- Joins motor and gear of a robot's last axis, in line, and closes the gear's grease space. The motor's shaft is keyed rigidly into the gear.
- Datum: front face of the wrist casting, 60 across, with four M3 on a 51 circle and two 3 mm dowels on 52, opposite each other and each 15° clockwise from a screw, seen from the front.
- Motor behind: 40 square, pilot 30 × 2.5, two M4 screws from behind on a 46 circle, shaft 8.
- Gear in front: its face at 6; bore 36, 5 deep, for a centring spigot; flange 55 with six M3 screws from the front on a 49 circle.
- A lip seal 8 × 15 × 3 runs on the shaft.
- Peak torque 19 N m. 300 a year.

With a rigid key there is no coupling to absorb misalignment, so one piece should locate both motor and gear. It is turned from 6061-T6. The gear's spigot, the seal's seat and the rim are turned in one clamping. The motor's recess opens the other way, so the rim is then held in soft jaws bored in place, and the recess must run true to the spigot within 0.02.

The disc is 60 across, flush with the casting, and 6 thick. The recess of 30 is 3 deep and clears the 2.5 pilot. The 36 spigot stands 4.5 high and carries an O-ring groove; with the lip seal inside it, grease can't reach the motor.

All the screws share a narrow ring, so their angles are staggered. The gear's and motor's screws find threads in the plate. The four plate screws have their heads sunk 3.2, because the gear's flange covers them. At 2.2 kN each they hold 4 × 2,200 × 0.15 × 0.0255 = 34 N m by friction, against 19. The dowel holes are reamed 0.03 over, to slip on.

CAD program (build123d, mm):

```python
"""J6 plate."""

import math
from collections import namedtuple
from functools import cache
from build123d import *

def polar(radius, angle, centre=(0, 0)):
    return centre[0] + radius * math.cos(math.radians(angle)), centre[1] + radius * math.sin(math.radians(angle))


LEAD = 0.5  # lead-in chamfer
SLIP = 0.03  # a dowel is pressed into one piece; its hole in the other takes an oversize reamer
PITCH = {2.5: 0.45, 3: 0.5, 4: 0.7, 5: 0.8, 6: 1, 8: 1.25, 10: 0.75, 20: 1.5}
CLEAR = {2.5: 2.9, 3: 3.4, 4: 4.5, 5: 5.5, 6: 6.6, 8: 9}
WRIST_R = 30
Gear = namedtuple("Gear", "flange flange_t body length circle count thread out out_circle out_count out_thread spigot dowel dowel_r")
FLAT_14 = Gear(55, 11, 42.5, 25, 49, 6, 3, 35, 28, 8, 2.5, 36, (3, 8), 14)
Motor = namedtuple("Motor", "frame length flange_t corner pilot circle count thread shaft reach key key_l plate_t slots slot_thread")
MOTOR_150 = Motor(40, 104, 6, 53, 30, 46, 2, 4, 8, 25, 2, 16, 4, ((26, 0), (-26, 0)), 3)
MOTOR_50 = MOTOR_150._replace(length=78)
BELT_PITCH = 3
BELT_LAND = 0.38
GROOVE_R, GROOVE_DEPTH, GROOVE_FLARE, TIP_R = 0.9, 1.28, 8, 0.3
CAP_T, CAP_SPIGOT = 6, 4.5
O_RING_DEPTH = 1.15
Annulus = namedtuple("Annulus", "bore outer width")
MOTOR_SEAL, MOTOR_SEAL_AT = Annulus(8, 15, 3), 4  # in the J6 plate
J6_CIRCLE = 51
J6_DOWEL_CIRCLE = 52
J6_DOWEL = (3, 8)
NEAR = Plane.XZ  # default plane of prism()
ABOVE = Plane.XY


def ring(circle, count, start=0, centre=(0, 0)):
    return [polar(circle / 2, start + 360 * k / count, centre) for k in range(count)]


def outline(circles, inset=0):
    circles = [(x, y, r - inset) for x, y, r in circles]
    pairs = zip(circles, circles[1:] + circles[:1])
    normals = [math.degrees(math.atan2(b[1] - a[1], b[0] - a[0]) - math.acos((a[2] - b[2]) / math.dist(a[:2], b[:2]))) for a, b in pairs]
    with BuildSketch() as sketch:
        with BuildLine():
            for k, (x, y, r) in enumerate(circles):
                enter, leave, after = normals[k - 1], normals[k], circles[(k + 1) % len(circles)]
                sweep_angle = (leave - enter) % 360 if r > 0 else -((enter - leave) % 360)
                ThreePointArc(*(polar(r, enter + sweep_angle * part, (x, y)) for part in (0, 0.5, 1)))
                Line(polar(r, leave, (x, y)), polar(after[2], leave, after))
        make_face()
    return sketch.sketch.face()


def prism(circles, low, high, plane=NEAR, inset=0, edge=0):
    with BuildPart() as body:
        extrude(plane.offset(low) * outline(circles, inset), amount=high - low, dir=plane.z_dir)
        if edge:
            fillet(body.faces().filter_by(plane).edges(), edge)
    return body.part


def rods(plane, points, d, low, high):
    return [Solid.make_cylinder(d / 2, high - low, Plane(plane.from_local_coords((*p, low)), plane.x_dir, plane.z_dir)) for p in points]


def half_section(profile):
    """A face from corners (diameter, z); a third number is a corner's radius or, if negative, its chamfer."""
    with BuildSketch() as section:
        with BuildLine():
            Polyline([(p[0] / 2, p[1]) for p in profile], close=True)
        make_face()
        for d, z, size in (p for p in profile if len(p) == 3):
            corner = section.vertices().sort_by_distance((d / 2, z, 0))[0]
            fillet(corner, size) if size > 0 else chamfer(corner, -size)
    return section.sketch.face()


def turned(profile):
    with BuildPart() as body:
        revolve(Plane.XZ * half_section(profile), Axis.Z)
    return body.part


def sleeve(bore, outer, low, high):
    return turned([(bore, low), (outer, low), (outer, high), (bore, high)])


Cut = namedtuple("Cut", "kind name points d top floor")
Side = namedtuple("Side", "name plane cuts")


def cones(plane, points, d, top, depth):
    return [Solid.make_cone(d / 2, d / 2 + depth, depth, Plane(plane.from_local_coords((*p, top - depth)), plane.x_dir, plane.z_dir)) for p in points]


def cutters(plane, cut):
    """The solids that a cut takes away, in groups whose members don't touch each other."""
    kind, _, points, d, top, floor = cut
    if kind in ("face", "window"):
        return [[prism([(x, y, d / 2) for x, y in points], floor, top + 1, plane)]]
    if kind == "contour":
        circles = [(x, y, d / 2) for x, y in points]
        return [[prism(circles, floor, top, plane, inset=-14) - prism(circles, floor, top, plane)]]
    if kind in ("groove", "slot"):
        with BuildPart() as groove:
            with BuildSketch(plane.offset(floor)):
                if kind == "groove":
                    SlotArc(Edge.make_three_point_arc(*points), d)
                else:
                    SlotCenterPoint((Vector(points[0]) + Vector(points[1])) / 2, points[0], d)
            extrude(amount=top + 1 - floor)
        return [[groove.part]]
    groups = [rods(plane, points, d, floor - (0.6 if kind in ("hole", "ream", "thread", "sink") else 0), top + 0.6)]
    if kind == "seat":
        groups.append(cones(plane, points, d, top, LEAD))
    if kind == "sink":
        groups.append(cones(plane, points, d, top, d / 2))
    if kind == "tap":
        groups.append(rods(plane, points, d - PITCH[d], floor - 3 * PITCH[d], top))
    if kind == "dowel":
        groups.append(rods(plane, points, d - 0.2, floor - 1, top))
    return groups


def machine(sides):
    """Takes the cuts of all sides out of the part that is being built."""
    for side in sides:
        for cut in side.cuts:
            for group in cutters(side.plane, cut):
                add(group, mode=Mode.SUBTRACT)


J6_DOWELS = ring(J6_DOWEL_CIRCLE, 2, -15)
Round = namedtuple("Round", "profile grooves sides teeth", defaults=((), (), 0))
O_RING_AT, EDGE = 2, -0.3


def tip_d(teeth):
    return round(teeth * BELT_PITCH / math.pi - 2 * BELT_LAND, 1)


@cache
def toothed_section(teeth):
    """HTD 3M: round roots, flared flanks and rounded tips."""
    with BuildSketch() as section:
        Circle(tip_d(teeth) / 2)
        gap = outline([(0, 0, GROOVE_R), (1, 0, GROOVE_R + math.sin(math.radians(GROOVE_FLARE)))])
        with PolarLocations(tip_d(teeth) / 2 - GROOVE_DEPTH + GROOVE_R, teeth):
            add(gap, mode=Mode.SUBTRACT)
        fillet(section.vertices().group_by(SortBy.DISTANCE, tol_digits=2)[-1], TIP_R)
    return section.sketch.face()


def o_ring_groove(gear, middle):
    return gear.spigot - 2 * O_RING_DEPTH, gear.spigot + 1, middle - 1, middle + 1


def sunk_holes(name, points):
    return [Cut("spot", f"heads of the {name}", points, 6, CAP_T, CAP_T - SUNK), Cut("hole", name, points, CLEAR[3], CAP_T, 0)]


J6_GEAR_TURN, SUNK = 15, 3.2
J6_PLATE = Round(
    [(MOTOR_50.pilot, 0, -LEAD), (2 * WRIST_R, 0, EDGE), (2 * WRIST_R, CAP_T, -LEAD), (FLAT_14.spigot, CAP_T), (FLAT_14.spigot, CAP_T + CAP_SPIGOT, -LEAD),
     (MOTOR_SEAL.outer, CAP_T + CAP_SPIGOT, -LEAD), (MOTOR_SEAL.outer, MOTOR_SEAL_AT), (11, MOTOR_SEAL_AT), (11, 3), (MOTOR_50.pilot, 3)],
    [o_ring_groove(FLAT_14, CAP_T + O_RING_AT)],
    [Side("holes", ABOVE, [*sunk_holes("plate screws", ring(J6_CIRCLE, 4)), Cut("ream", "plate dowels", J6_DOWELS, J6_DOWEL[0] + SLIP, CAP_T, 0),
                           Cut("thread", "gear screws", ring(FLAT_14.circle, FLAT_14.count, J6_GEAR_TURN), FLAT_14.thread, CAP_T, 0),
                           Cut("thread", "motor screws", ring(MOTOR_50.circle, 2, 45), 4, CAP_T, 0)])])
piece = J6_PLATE

with BuildPart() as body:
    revolve(Plane.XZ * half_section(piece.profile), Axis.Z)
    if piece.teeth:
        extrude(Pos(0, 0, -25) * toothed_section(piece.teeth), amount=50, dir=(0, 0, 1), mode=Mode.INTERSECT)
    for groove in piece.grooves:
        add(sleeve(*groove), mode=Mode.SUBTRACT)
    machine(piece.sides)

result = body.part
```
